- The outer half of a toy dog's left hind leg, with the whole sole.
- Datum: the hip axis at the leg's mid-plane. X to the tail, Y up, Z outward. The leg splays outward by 3.5°.
- The floor is about 66 mm below the axis when the dog stands.
- Inner half: follows this half's outline. On the hip axis it has a socket of 9.65 mm, open outward, from Z = -1.4 to -4. Its two 2.2 mm screws reach 5 mm into this half, from Z = 3.3 at (-10, -54) and Z = 0.3 at (-14, -5), where 4.45 mm seats await a boss.
- The leg's own fixing screw, with a 6.5 mm head, and its spring go in from outside along the hip axis, after the halves are joined.
- Cap: 27 mm round, its back 9.2 mm outside the mid-plane. Two snap arms, 3.5 mm wide, stand at 20° and 200°. Their barbs reach a radius of 8.85 mm and catch 4.85 mm under the cap's back.
- Load: the dog's 4 N on one foot; drops and knocks.
- 200,000 a year.

The sole belongs wholly to this half, so no seam touches the floor. It is about 24 × 34 mm, with its edge rounded by 1.3 mm so that it doesn't catch. The material is ABS, moulded with a wall of 1.6 mm.

The fixing screw must pass from outside, so a tube runs through on the hip axis, at least 6.9 mm inside. Its end, 9.5 mm across, plugs 2.4 mm deep into the inner half's socket and passes side loads to it. Two bosses of 4.3 mm take the screws in 1.55 mm pilots, 7.5 mm deep, which leaves room beyond their tips.

The cap lies in a round pocket with 0.3 mm to spare, which hides the screw's tube. Beside the tube are two slots, each in a sleeve that ends 4.6 mm under the seat. The barbs hook behind that end with 0.25 mm of room, enough for moulding scatter. The slots widen outward, because the leaning seat stands askew to the mould's pull.

CAD program (FreeCAD, mm):

```python
"""Left hind outer."""

import math

import FreeCAD as App
import Part
from FreeCAD import Vector

DRAFT = 0.7  # degrees
GROOVE_W = 0.8
PILOT = 1.55
BOSS_D = 4.3
HIND_LEG = ((-65, 12, -15, 19, 3, 2.8, 2.3), (-57, 12.8, -18.5, 19.5, 1.5, 2.6, 2.3), (-47, 11.4, -16, 19, 2.5, 2.4, 2.3),
            (-38.5, 9, -9.5, 19, 5, 2.3, 2.2), (-33.5, 8.4, -7.5, 19, 6, 2.3, 2.2), (-24, 9.2, -16.5, 21, 2.5, 2.3, 2.2),
            (-9, 10.6, -25.5, 23.5, -1, 2.3, 2.3), (6, 10.5, -26, 21.5, -2, 2.3, 2.3), (18, 7.8, -20, 13, -3.5, 2.2, 2.2), (25.5, 0, -4, -4, -4, 2.2, 2.2))
LEG_WALL = 1.6
HIND = dict(rows=HIND_LEG, splay=3.5, seat=9.2, screws=((-10, -54), (-14, -5)))
ANKLE_LINE, HEEL_ROUND = -35.5, 1.3
CAP_R = 13.5
HIP_BAR_ANGLE = 20
SNAP_R = 8.4
SNAP_W = 3.5
SNAP_L = 4.6
TIE_D = 9.6
TIE = (-3.8, -1.4)
LEG_SPRING_D = 6.3
HIND["cap"] = HIP_BAR_ANGLE - 90


def sin(a):
    return math.sin(math.radians(a))


def cos(a):
    return math.cos(math.radians(a))


def shift(z):
    return App.Placement(Vector(0, 0, z), App.Rotation())


def turn(axis, angle):
    return App.Placement(Vector(0, 0, 0), App.Rotation(axis, angle))


def placed(place, shape):
    return shape.transformed(place.toMatrix())


def curve(ts, values, level=(False, False)):
    """A cubic spline through the values; level: it starts or ends without slope."""
    h = [b - a for a, b in zip(ts, ts[1:])]
    rate = [(b - a) / s for a, b, s in zip(values, values[1:], h)]
    m = [0.0] * len(ts)
    for _ in range(25):
        m[0] = 0 if level[0] else (3 * rate[0] - m[1]) / 2
        m[-1] = 0 if level[1] else (3 * rate[-1] - m[-2]) / 2
        for i in range(1, len(h)):
            m[i] = (h[i] * (3 * rate[i - 1] - m[i - 1]) + h[i - 1] * (3 * rate[i] - m[i + 1])) / (2 * (h[i - 1] + h[i]))

    def value(t):
        i = min(max(sum(s <= t for s in ts) - 1, 0), len(h) - 1)
        f = (t - ts[i]) / h[i]
        return values[i] + (values[i + 1] - values[i]) * f * f * (3 - 2 * f) + h[i] * f * (1 - f) * (m[i] * (1 - f) - m[i + 1] * f)

    return value


def skin(rows, inset=0, count=30, around=24):
    """A smooth solid along Y through the rows, X across and Z high; inset moves its surface inward. A row without width is a dome's tip."""
    ts = [0]
    for a, b in zip(rows, rows[1:]):
        ts.append(ts[-1] + math.hypot(b[0] - a[0], max(abs(b[1] - a[1]), abs(b[3] - b[2] - a[3] + a[2]) / 2)))
    tips = rows[0][1] == 0, rows[-1][1] == 0
    place, widest, full_above, full_below = (curve(ts, [r[k] for r in rows], tips) for k in (0, 4, 5, 6))
    half, above, below = (curve(ts, v) for v in zip(*((r[1], r[3] - r[4], r[4] - r[2]) for r in rows)))

    def point(t, a):
        n, high = (full_above(t), above(t)) if cos(a) < 0 else (full_below(t), below(t))
        r = (abs(sin(a)) ** n + abs(cos(a)) ** n) ** (-1 / n)
        return Vector(half(t) * r * sin(a), place(t), widest(t) - high * r * cos(a))

    def inward(t, a):
        return (point(t + 0.01, a) - point(t - 0.01, a)).cross(point(t, a - 0.5) - point(t, a + 0.5)).normalize()

    first, last, sections = 0.7 * tips[0], ts[-1] - 0.7 * tips[1], []
    for i in range(count):
        t = first + (last - first) * i / (count - 1)
        ring = [point(t, 360 * k / around) + inward(t, 360 * k / around) * inset for k in range(around)]
        if i in (0, count - 1):
            level = sum(q.y for q in ring) / around
            ring = [Vector(p.x, level, p.z) for p in ring]
        spline = Part.BSplineCurve()
        spline.interpolate(Points=ring, PeriodicFlag=True, Parameters=[float(k) for k in range(around + 1)])
        sections.append(Part.Wire([spline.toShape()]))
    return Part.makeLoft(sections, True, False, False, 8)


def block(x=(-200, 200), y=(-200, 200), z=(-200, 200)):
    (x0, x1), (y0, y1), (z0, z1) = sorted(x), sorted(y), sorted(z)
    return Part.makeBox(x1 - x0, y1 - y0, z1 - z0, Vector(x0, y0, z0))


def stud(at, root, tip, d):
    """A round boss, pin or hole along Z, d across at its tip and wider toward its root."""
    length = abs(tip - root)
    return Part.makeCone(d / 2 + length * sin(DRAFT), d / 2, length, Vector(*at, root), Vector(0, 0, math.copysign(1, tip - root)))


def outline(points):
    """A closed wire with straight sides."""
    corners = [Vector(*p) for p in points]
    return Part.Wire([Part.makeLine(a, b) for a, b in zip(corners, corners[1:] + corners[:1])])


def grown(points, by):
    """A closed outline, moved outward."""
    corners = [Vector(*p, 0) for p in points]
    way_round = math.copysign(1, sum(a.cross(b).z for a, b in zip(corners, corners[1:] + corners[:1])))
    moved = []
    for a, b, c in zip(corners[-1:] + corners, corners, corners[1:] + corners[:1]):
        n, m = (way.normalize().cross(Vector(0, 0, way_round)) for way in (b - a, c - b))
        p = b + (n + m) * (by / (1 + n.dot(m)))
        moved.append((p.x, p.y))
    return moved


def rib(points, root, tip, draft=DRAFT):
    """A drafted prism over an outline, which it has at its tip."""
    wires = [outline([(*p, z) for p in grown(points, by)]) for z, by in ((root, abs(tip - root) * sin(draft)), (tip, 0))]
    return Part.makeLoft(wires, True, True)


def rectangle(u, v):
    return (u[0], v[0]), (u[1], v[0]), (u[1], v[1]), (u[0], v[1])


def splayed():
    return turn(Vector(1, 0, 0), -HIND["splay"])


def leg(inset=0):
    return placed(splayed() * turn(Vector(0, 1, 0), 90), skin(HIND["rows"], inset))


def cap_seat():
    return splayed() * shift(HIND["seat"])


def cap_pocket(grow, sunk):
    """A hip cap is round."""
    face = Part.Face(Part.Wire([Part.makeCircle(CAP_R + grow)]))
    return placed(cap_seat() * shift(-sunk), face).extrude(Vector(0, 0, 12))


def outer_zone():
    """What belongs to the outer half: all outside the mid-plane, and the whole sole."""
    sole = HIND["rows"][0][0] + LEG_WALL
    zone = rib(((60, 0), (60, 40), (-90, 40), (-90, -40), (sole, -40), (sole, 0)), -80, 80, 0)
    return placed(splayed() * turn(Vector(1, 1, 1), 120), zone)  # drawn in YZ, long along X


def leg_room():
    return leg(LEG_WALL).common(placed(splayed(), block(y=(HIND["rows"][0][0] + LEG_WALL, 60))))


def leg_screws():
    """Each screw's place, and the Z at which the halves' bosses meet."""
    return [((x, y), -y * sin(HIND["splay"]) / cos(HIND["splay"])) for x, y in HIND["screws"]]


def leg_line(depth, deeper=0):
    """The groove round a leg. It is deeper on the face that looks along the mould's pull."""
    ring = placed(splayed(), block((-30, 30), (ANKLE_LINE, ANKLE_LINE + GROOVE_W), (-25, 25)))
    return ring.cut(placed(shift(-deeper), leg(depth)))


def snap_slots(grow=0, top=1, under=0.1):
    """For the cap's arms. They widen toward the cap, which sits askew to the mould's pull."""
    slots = []
    for way in (1, -1):
        ends = []
        for z in (-SNAP_L - under, top):
            u, v = SNAP_W / 2 + 0.35 + grow + (z + SNAP_L) / 3, grow + (z + SNAP_L) / 8
            ends.append(outline([(x, way * y, z) for x, y in rectangle((-u, u), (SNAP_R - 1.8 - v, SNAP_R + v))]))
        slots.append(placed(cap_seat() * turn(Vector(0, 0, 1), HIND["cap"]), Part.makeLoft(ends, True, True)))
    return slots


def rounded_leg():
    """A hind sole has a round edge."""
    body = leg()
    sole = min(body.Faces, key=lambda f: f.CenterOfMass.y)
    return body.makeFillet(HEEL_ROUND, sole.Edges)


def outer_half():
    room = leg_room().cut(cap_pocket(1.4, 1.3))
    half = rounded_leg().common(outer_zone()).cut(room)
    core = leg(0.9)
    half = half.fuse([stud(at, z + 25, z, BOSS_D).common(core) for at, z in leg_screws()] + snap_slots(1.1, -1, 0)).removeSplitter()
    bar = placed(cap_seat() * turn(Vector(0, 0, 1), HIND["cap"]), rib(rectangle((-2.5, 2.5), (-6, 6)), -0.5, 0.1 - SNAP_L, 18))
    half = half.fuse([stud((0, 0), HIND["seat"] + 1.5, TIE[0], TIE_D - 0.1), bar]).removeSplitter()
    half = half.cut([stud(at, z, z + 7.5, PILOT) for at, z in leg_screws()])
    return half.cut([cap_pocket(0.3, 0), stud((0, 0), TIE[0] - 1, 12, LEG_SPRING_D + 0.6), *snap_slots(), leg_line(0.15, 0.35)])


result = outer_half()
Part.show(result)
```
